We need the body of a 13.5 g table robot that creeps by shaking: 10,000 a year, with tooling paid back in the first.

Heights are from the table, radii from the upright centre line. The robot stands on three feet, one in front and two at 60° either side of the rear. On top, a double-sided foam disc 28 mm across sticks to a flat face at 17.8 mm; it carries the electronics.

Each rear leg takes a coin motor on its outer side, 10 mm across, with a 9.4 mm adhesive film centred about 13.5 mm up and 19.5 mm out. At least three quarters of the film must bear on a flat. Each motor shakes its leg with 0.4 N. The front leg carries face stickers.

A finger presses down on the top with 15 N, up to 7 mm ahead of the centre line. Everything stays within 55 × 55 mm, indoors.

A mould would be slow to pay back at 10,000 a year, so the body is one piece of 1 mm PVC sheet, cut on a steel-rule die and bent warm.

The blank is a 64 mm equilateral triangle, whose three corners become the legs. The tips are blunted to 1.8 mm. Each leg is bent down 68° with a 2 mm inner radius, so the feet spread to 23.9 mm from the centre.

The flat top reaches 15.7 mm toward each leg, past the foam's 14 mm. A leg is about 18 mm wide at the motor's centre. Its flat ends 16.8 mm up the slope, so the film's top 2 mm hangs over the bend and about 83% of it bears.

Pressed 7 mm forward, the front foot takes 8 N: 6 × 8 × 9.9 / 26.5 = 18 MPa at the foam's rim. Further in I estimate 30 to 40 MPa, close to PVC's yield of about 45, so this is to be tested.

The part in CadQuery (millimetres):

```python
"""Body."""

import math
import cadquery as cq

SHEET = 1
BLANK_SIDE = 64
FOOT_W = 1.8
FOLD = 68
FOLD_R = 2
BEND_K = 0.43
DECK_TOP = 17.8
FRONT, LEFT, RIGHT = 180, -60, 60
LEGS = (FRONT, LEFT, RIGHT)


def sin(a):
    return math.sin(math.radians(a))


def cos(a):
    return math.cos(math.radians(a))


def tan(a):
    return math.tan(math.radians(a))


CORNER_R = BLANK_SIDE / math.sqrt(3)
TIP_R = CORNER_R - FOOT_W / 2 / tan(30)
LEG_L = (DECK_TOP - SHEET - FOLD_R * (1 - cos(FOLD))) / sin(FOLD)
FOLD_L = math.radians(FOLD) * (FOLD_R + BEND_K * SHEET)
DECK_R = TIP_R - LEG_L - FOLD_L
FOOT_R = DECK_R + FOLD_R * sin(FOLD) + LEG_L * cos(FOLD)


def half_width(r):
    """Half the blank's width at r from its centre, toward a corner."""
    return (CORNER_R - r) * tan(30)


def fold_section(share):
    """The blank's width across the fold, at a share of the way round it."""
    a = FOLD * share
    plane = cq.Plane(origin=(DECK_R, 0, axis_z), xDir=(0, 1, 0), normal=(cos(a), 0, -sin(a)))
    return (
        cq.Workplane(plane)
        .moveTo(0, FOLD_R + SHEET / 2)
        .rect(2 * half_width(DECK_R + FOLD_L * share), 2 * SHEET)
        .val()
    )


axis_z = DECK_TOP - SHEET - FOLD_R
sides = cq.Solid.makeLoft([fold_section(share) for share in (0, 0.25, 0.5, 0.75, 1)])
fold = (
    cq.Workplane("YZ", origin=(DECK_R, 0, 0))
    .moveTo(0, DECK_TOP - SHEET / 2)
    .rect(BLANK_SIDE, SHEET)
    .revolve(FOLD, (0, axis_z), (1, axis_z))
    .intersect(cq.Workplane(obj=sides))
)

# The outer face of a leg: origin at the foot, y up the leg, z outward.
leg_face = cq.Plane(
    origin=(FOOT_R + SHEET * sin(FOLD), 0, SHEET * cos(FOLD)),
    xDir=(0, 1, 0),
    normal=(sin(FOLD), 0, cos(FOLD)),
)
top = half_width(DECK_R + FOLD_L)
leg = (
    cq.Workplane(leg_face)
    .polyline([(-FOOT_W / 2, 0), (FOOT_W / 2, 0), (top, LEG_L), (-top, LEG_L)])
    .close()
    .extrude(-SHEET)
)

deck_w = half_width(DECK_R)
deck_points = [
    (DECK_R * cos(angle) - y * sin(angle), DECK_R * sin(angle) + y * cos(angle))
    for angle in LEGS
    for y in (-deck_w, deck_w)
]
body = cq.Workplane("XY", origin=(0, 0, DECK_TOP)).polyline(deck_points).close().extrude(-SHEET)
for angle in LEGS:
    body = body.union(fold.rotate((0, 0, 0), (0, 0, 1), angle))
    body = body.union(leg.rotate((0, 0, 0), (0, 0, 1), angle))

result = body
```
